Reagent leaves a hand pump through this tube, at about 5 mL/s, and should run out calmly into the vessel. Reach is measured from the pump's axis and height from the bottle's rim.

It starts in a valve socket at reach 65, height 37: bore 2.95 mm, 9 mm deep, facing forward. From reach 99.5 the hollow spout has a slot in its top above the tube, 3.4 to 3.9 mm wide; from reach 111 the slot is an open channel in which the tube lies, whose floor is at height 38.8 and then curves down at a radius of 14.3 mm about the point at reach 119.5, height 24.5. It leaves downward through a nipple at reach 136, which grips it with a 3.05 mm bore between heights 18 and 21. A closing cap seals round its last 1.5 mm, also with 3.05 mm; the end is at −0.5.

Pressure can reach 4 bar. Water, ethanol, 20% hydrochloric acid; steam at 121 °C. Make 20,000 a year.

Both grips want a tube slightly larger than their bores: 3.2 mm is 0.25 mm tight in the socket, which sees the pressure, and 0.15 mm tight in nipple and cap. FEP resists the liquids and is soft enough to seal this way without rings.

The bore is 2 mm. At 5 mL/s the liquid leaves at 1.6 m/s; a 1 mm bore would make it 6.4 m/s and splash. The 0.6 mm wall carries 0.4 × 2 / 1.2 = 0.7 MPa.

The tube is extruded, cut and bent hot, so that it keeps its shape and doesn't push against the channel. It runs straight for 14 mm, past the end of the socket, then climbs at 12° from height 37 to 41 to clear the channel's floor by 0.6 mm. The last bend turns it down at a radius of 16.5 mm, about five times its diameter, which keeps the bore open.

The model, in build123d:

```python
"""Discharge tube."""

from math import cos, radians, sin
from build123d import *

PORT_H = 37
BEND_AT = 119.5
BEND_H = 24.5
BEND_R = 16.5
TUBE_D, TUBE_BORE, TUBE_FROM, TUBE_RUN, TUBE_RISE, TUBE_BEND, TUBE_LOW = 3.2, 2, 65, 14, 12, 20, -0.5
TUBE_SLOPE = (BEND_H + BEND_R - PORT_H - 2 * TUBE_BEND * (1 - cos(radians(TUBE_RISE)))) / sin(radians(TUBE_RISE))
TUBE_LEVEL = BEND_AT - TUBE_FROM - TUBE_RUN - 2 * TUBE_BEND * sin(radians(TUBE_RISE)) - TUBE_SLOPE * cos(radians(TUBE_RISE))
CUT = Mode.SUBTRACT
SIDE = Plane((0, 0, 0), x_dir=(0, -1, 0), z_dir=(-1, 0, 0))  # sketches in (reach, height)


def upright(reach=0):
    """Upright sketch plane (width, height) at a reach, facing forward."""
    return Plane.XZ.offset(reach)


with BuildPart() as p:
    with BuildLine() as path:
        run = Line((TUBE_FROM, PORT_H), (TUBE_FROM + TUBE_RUN, PORT_H))
        for radius, angle, length in ((TUBE_BEND, TUBE_RISE, TUBE_SLOPE), (TUBE_BEND, -TUBE_RISE, TUBE_LEVEL), (BEND_R, -90, BEND_H - TUBE_LOW)):
            turn = JernArc(run @ 1, run % 1, radius, angle)
            run = Line(turn @ 1, turn @ 1 + (turn % 1) * length)
    with BuildSketch(upright(TUBE_FROM)), Locations((0, PORT_H)):
        Circle(TUBE_D / 2)
        Circle(TUBE_BORE / 2, mode=CUT)
    sweep(path=SIDE * path.wire())

result = p.part
```
